- Turns the level push of a lift actuator into the rise of a mower deck. Four cranks work together.
- Datum: the pivot's axis, with the deck near mid-height. X back, Z up.
- Pivot: a dry-running flanged liner, 18 mm outside and 8 mm long behind its flange, is pressed in.
- Tie bar pin at (-14, 90), 10.04 mm in diameter, pressed in.
- Link joint at (98, -82), an M10 bolt clamped tight.
- Swing: 68°, until the lower arm hangs straight down.
- Load: each actuator turns two cranks. If one of them carries nothing, the other may take the full 3,000 N at the tie pin.
- The frame rail and the link pass 1.4 mm from the inner face, so nothing may stand out there. Cranks are needed on the left and the right.
- Dust and wet grass. 1,200 a year.

The part has to be flat towards rail and link, so it is a single plate, 7.94 mm thick, which also gives the 8 mm liner its full seat. The three eyes have radii of 27, 17 and 15 mm. A hollow of 138 mm radius joins the two arms on their inner side, so there is no sharp corner where a crack could start.

The full 3,000 N at 91 mm makes 273 N m. Across the pivot, 54 mm wide less the 18 mm hole, that gives 273,000 / 3,716 = 73 MPa. S355 leaves room for shocks from the deck.

The outline is laser-cut, but a cut edge is too rough for a press fit. The 18 mm liner hole and the 10 mm pin hole are therefore drilled and reamed. The link's bolt only clamps, so its hole stays at 10.5 mm. Unbent and symmetrical through its thickness, the crank fits all four corners.

The model, in CadQuery:

```python
"""Bell crank, drawn lying flat about the pivot's axis: X is back, Y is the brief's Z (up), and Z = 0 is the middle of the plate."""

from math import acos, atan2, cos, degrees, dist, radians, sin
import cadquery as cq

PL8 = 7.94
CRANK_UP = (-14, 90)
CRANK_DOWN = (98, -82)
EYE_D = 18


def polar(r, angle, centre=(0, 0)):
    return centre[0] + r * cos(radians(angle)), centre[1] + r * sin(radians(angle))


def hull(*circles):
    """The line that a string takes anticlockwise round circles (x, y, r); r < 0 is a hollow."""
    pairs = list(zip(circles, circles[1:] + circles[:1]))
    normals = [degrees(atan2(b[1] - a[1], b[0] - a[0]) - acos((a[2] - b[2]) / dist(a[:2], b[:2]))) for a, b in pairs]
    outline = cq.Workplane("XY").moveTo(*polar(circles[0][2], normals[-1], circles[0]))
    for k, (a, b) in enumerate(pairs):
        came, goes = normals[k - 1], normals[k]
        turn = (goes - came) % 360 - 360 * (a[2] < 0)
        outline = outline.threePointArc(polar(a[2], came + turn / 2, a), polar(a[2], goes, a))
        outline = outline.lineTo(*polar(b[2], goes, b))
    return outline.close()


shape = hull((0, 0, 27), (*CRANK_DOWN, 17), (149, 78, -138), (*CRANK_UP, 15))

result = (
    shape.extrude(PL8 / 2, both=True)
    .pushPoints([(0, 0)]).circle(EYE_D / 2).cutThruAll()
    .pushPoints([CRANK_DOWN]).circle(10.5 / 2).cutThruAll()
    .pushPoints([CRANK_UP]).circle(10 / 2).cutThruAll()
)
```
